On the front wall of an outdoor drone dock, an emergency stop button must be easy to hit on purpose and hard to hit by accident. The guard sits between the 3.5 mm wall and the switch. Its switch needs the standard 22.3 mm hole with a 3.2 mm keyway reaching 24.1 mm from the far edge, key upward. The wall has the same keyed hole, and the switch's key reaches 3 mm into it. The red head is 40 mm across, stands 27 mm above its seat, travels 4 mm and is released by twisting. Above the button's axis there is 35 mm of free wall. Rain runs down the wall and must not get in behind. 5,000 are made each year.

The head must be shielded from knocks, yet fingers have to reach round it to twist it free. So the guard is not a full collar. It is a 68 mm ring trimmed to 46 mm wide, which leaves one curved wall above the button, one below, and both sides open.

The walls rise 32 mm. The head's top lies at 2.5 + 27 = 29.5 mm, so a flat object meets the rim first. Between head and walls there is about 11.5 mm.

Polycarbonate takes knocks in the cold, but it cracks from sharp notches, and a knock on the rim bends the 29.5 mm high walls hardest at their root. A sharp inner corner could crack there, so the walls meet the base in a radius of 1.25 mm, half the wall's thickness. The part is moulded with its back on the parting line. The walls are about 2.5 mm thick at the root and 1.7 mm at the rim, so they draw cleanly.

A 1.15 mm deep groove in the back takes an O-ring of 30 mm bore and 1.5 mm cord, outside the switch hole. The switch's key passes through the keyway in the 2.5 mm base and on into the wall's, which stops both guard and switch turning when the head is twisted.

The part in FreeCAD (millimetres):

```python
"""Stop guard. Its back lies on z = 0 against the wall; Z points outward along the button's axis, and Y upward."""

import math
import FreeCAD as App
import Part
from FreeCAD import Vector

CORD, GROOVE = 1.5, 1.15  # O-rings and the depth of their grooves
STOP_HOLE, STOP_KEYWAY = 22.3, (3.2, 24.1)  # IEC 60947-5-1 panel hole
GUARD_T, GUARD_RING = 2.5, 30  # the guard's base, and the bore of its O-ring


def stop_hole(depth):
    width, height = STOP_KEYWAY
    hole = Part.makeCylinder(STOP_HOLE / 2, depth)
    keyway = Part.makeBox(width, height - STOP_HOLE / 2, depth, Vector(-width / 2, 0, 0))
    return hole.fuse(keyway).removeSplitter()


def ring_groove(bore):
    r = (bore + CORD) / 2
    return Part.makeCone(r + 1.1, r + 1, GROOVE).cut(Part.makeCone(r - 1.1, r - 1, GROOVE))


p = Part.makeCone(34, 34 - 32 * math.tan(math.radians(1)), 32)
depth = 32 - GUARD_T
p = p.cut(Part.makeCone(63.5 / 2 - depth * math.tan(math.radians(0.6)), 63.5 / 2, depth, Vector(0, 0, GUARD_T)))
root = [e for e in p.Edges if abs(e.CenterOfMass.z - GUARD_T) < 0.1]
p = p.makeFillet(1.25, root)  # a sharp root could crack under a knock

points = [(23, 0), (21, 32), (-21, 32), (-23, 0), (23, 0)]
outline = Part.Face(Part.makePolygon([Vector(x, -40, z) for x, z in points]))
keep = outline.extrude(Vector(0, 80, 0))
corners = [e for e in keep.Edges if abs(e.CenterOfMass.x) > 20 and e.CenterOfMass.z > 31]
p = p.common(keep.makeFillet(6, corners))

p = p.cut(ring_groove(GUARD_RING))
p = p.cut(stop_hole(GUARD_T))

result = p
Part.show(result)
```
